This is the spar between a drone's folding joint and its motor pod, for the three arms whose rotors turn anticlockwise. Measure x outward from its inner end; z is up.

The joint's socket is 28.1 mm in bore and takes x = 0 to 38, with an M3 cross bolt level along y at x = 25. The pod's collar has the same bore, from x = 313 to the spar's end at 346. A 3 mm spring pin crosses it at x = 338. That pin sets the rotor's cant: its +y end must be 2° higher than the bolt's line.

The rotor lifts with 50 N at x = 398. A 7 mm bundle of leads runs through inside, and on one of the three arms an aerial's lead enters from below at x = 174 through a 5 mm opening. All three need the opening, as it also lets water out. Outdoors, in spray mist. 150 a year.

The leads want a hollow spar and both sockets are round, so I take drawn tube, 28 x 1 mm in 6061-T6, sawn to 346 mm and anodised. It weighs about 79 g.

The worst bending is at the joint's mouth: 50 N x 360 mm = 18 N m on a section modulus of 553 mm³, or 33 MPa. At the lower opening the moment is 11.2 N m, so 20 MPa, and about 60 MPa at the hole's edge with a factor of three. The alloy yields near 240 MPa. The tube's outer end rises about 1.1 mm at full thrust.

The holes carry the geometry. The bolt's is 3.1 mm, close enough for the bolt to set the tube's rotation. The pin's is 3 mm, turned 2° from it with its +y end up. All are drilled in one jig, so the cant doesn't depend on anyone's measuring. Both cross holes lie near the neutral line, where lift hardly stresses the wall.

The part in CadQuery (millimetres):

```python
"""Anticlockwise arm tube."""

from math import cos, radians, sin
import cadquery as cq

ROOT_SEAT = 7
ROOT_BOLT = 32
AERIAL_X = 165
ARM_L = 405
ARM_D = 28
TUBE_WALL = 1
CANT = 2
COLLAR_SEAT = -52
ARM_TUBE_L = ARM_L + COLLAR_SEAT - ROOT_SEAT
POD_PIN = -60
POD_PIN_D = 3
ROOT_BOLT_HOLE = 3.1  # close, so that the bolt clocks the tube
ARM_DRAIN, DRAIN_D = AERIAL_X + 16, 5  # also the way in for an aerial's lead


def pod_pin_plane(hand):
    """The pod's pin lies across the tube, turned by the rotor's cant."""
    a = radians(CANT * hand)
    return cq.Plane(
        origin=(ARM_L + POD_PIN - ROOT_SEAT, 0, 0),
        xDir=(1, 0, 0),
        normal=(0, cos(a), sin(a)),
    )


def make_arm_tube(hand):
    root_bolt = (
        cq.Workplane("XZ", origin=(ROOT_BOLT - ROOT_SEAT, 0, 0))
        .circle(ROOT_BOLT_HOLE / 2)
        .extrude(ARM_D, both=True)
    )
    pod_pin = (
        cq.Workplane(pod_pin_plane(hand))
        .circle(POD_PIN_D / 2)
        .extrude(ARM_D / 2 + 1, both=True)
    )
    drain = (
        cq.Workplane("XY", origin=(ARM_DRAIN - ROOT_SEAT, 0, 0))
        .circle(DRAIN_D / 2)
        .extrude(-ARM_D)
    )
    return (
        cq.Workplane("YZ")
        .circle(ARM_D / 2)
        .circle(ARM_D / 2 - TUBE_WALL)
        .extrude(ARM_TUBE_L)
        .cut(root_bolt)
        .cut(pod_pin)
        .cut(drain)
    )


result = make_arm_tube(1)
```
